Camera housings hang beside a horizontal tube above a massage table, and a short link must join each one to the tube for good. The tube is 50 mm across with a 2 mm wall, the housing is a cylinder 95 mm across with a 4 mm wall, their axes pass each other 80 mm apart, and both have a 20 mm hole on the line between them. Housing and camera weigh about 0.6 kg, a 4 mm cable runs through the link out of sight, all parts are aluminium and get anodised after joining, and 1,000 links are needed a year.

Between the tube's surface at 25 mm and the housing's at 80 − 47.5 = 32.5 mm there is a gap of 7.5 mm. A collar of this length and 26 mm across sets the distance. On each side a spigot, 19.94 mm across and 6 mm long, enters the 20 mm hole, so the pieces centre themselves before they are welded. Round spigots still let the housing turn about the link, so a jig must hold its axis square to the tube's until the welds are tacked.

I turn it from 6061-T6 bar, which welds to both neighbours and is anodised with them.

The cable has a 10 mm bore, with both mouths eased by 1.5 mm so that they don't cut it where it bends. The load is trivial: 6 N at 55 mm is 0.3 Nm, under 1 MPa in the spigot.

The collar's ends are flat, which keeps the turning simple. On the round tube they leave a gap of up to 3.7 mm at the sides, and the weld has to fill it.

CAD program (build123d, mm):

```python
"""Camera stub. From inside the boom's wall to inside the pod's; its bore is eased for the cable."""

import math
from build123d import *

BOOM_R = 25
CAMERA_R = 47.5
PITCH = {2.5: 0.45, 3: 0.5, 4: 0.7, 5: 0.8, 6: 1, 8: 1.25, 10: 1.5}


def facing(at, z):
    return Plane(at, z_dir=z).location


def chamfered(points):
    """A polygon's corners; one with a third number is chamfered by it."""
    out = []
    for k, p in enumerate(points):
        for q in (points[k - 1], points[(k + 1) % len(points)]) if len(p) > 2 else (None,):
            t = p[2] / math.dist(p[:2], q[:2]) if q else 0
            out.append((p[0] + t * (q[0] - p[0]), p[1] + t * (q[1] - p[1])) if q else p)
    return [p for k, p in enumerate(out) if math.dist(p, out[k - 1]) > 1e-6]


def half_section(points):
    """A sketch to revolve about Z, from (radius, z) corners."""
    return Face(Wire.make_polygon([(r, 0, z) for r, z in chamfered(points)]))


def spun(points):
    return Solid.revolve(half_section(points), 360, Axis.Z)


def drill_depth(hole):
    """To the drill's shoulder; a tap needs three pitches of room under it."""
    return hole.depth + (3 * PITCH[hole.d] if hole.kind == "tap" else 0.5 if hole.kind == "ream" else 0)


def drill_size(hole):
    return round(hole.d - PITCH[hole.d], 2) if "tap" in hole.kind else hole.d - 0.2 if "ream" in hole.kind else hole.d


def cutter(hole):
    r, small, deep = hole.d / 2, drill_size(hole) / 2, drill_depth(hole)
    wide, sunk = (hole.seat[0] / 2, hole.seat[1]) if hole.seat else (r, 0)
    mouth = [(wide, -0.05), (wide, sunk), (r, sunk or wide - r)] if hole.seat else [(r, -0.05)]
    floor = [(r, deep + 0.05), (0, deep + 0.05)] if "through" in hole.kind else [(r, deep), (0, deep)] if hole.kind == "flat" else [(r, hole.depth), (small, hole.depth), (small, deep), (0, deep + 0.364 * small)]
    return spun([(0, -0.05), *mouth, *floor]).moved(facing(hole.at, hole.way))


def finished(build, holes=(), **sizes):
    """Drills the holes, and hands the piece over with them and the sizes that its programs need."""
    part = build.part.cut(*map(cutter, holes)) if holes else build.part
    part = Part(part.solids())
    part.holes = list(holes)
    vars(part).update(sizes)
    return part


def lathe_piece(section, holes=()):
    with BuildPart() as piece:
        revolve(half_section(section), Axis.Z)
    return finished(piece, holes, section=chamfered(section))


CAMERA_OFFSET = 80

near, far = BOOM_R, CAMERA_OFFSET - CAMERA_R

result = lathe_piece([(5, near - 6, 1.5), (9.97, near - 6, 0.5), (9.97, near), (13, near, 0.3), (13, far, 0.3), (9.97, far), (9.97, far + 6, 0.5), (5, far + 6, 1.5)])
```
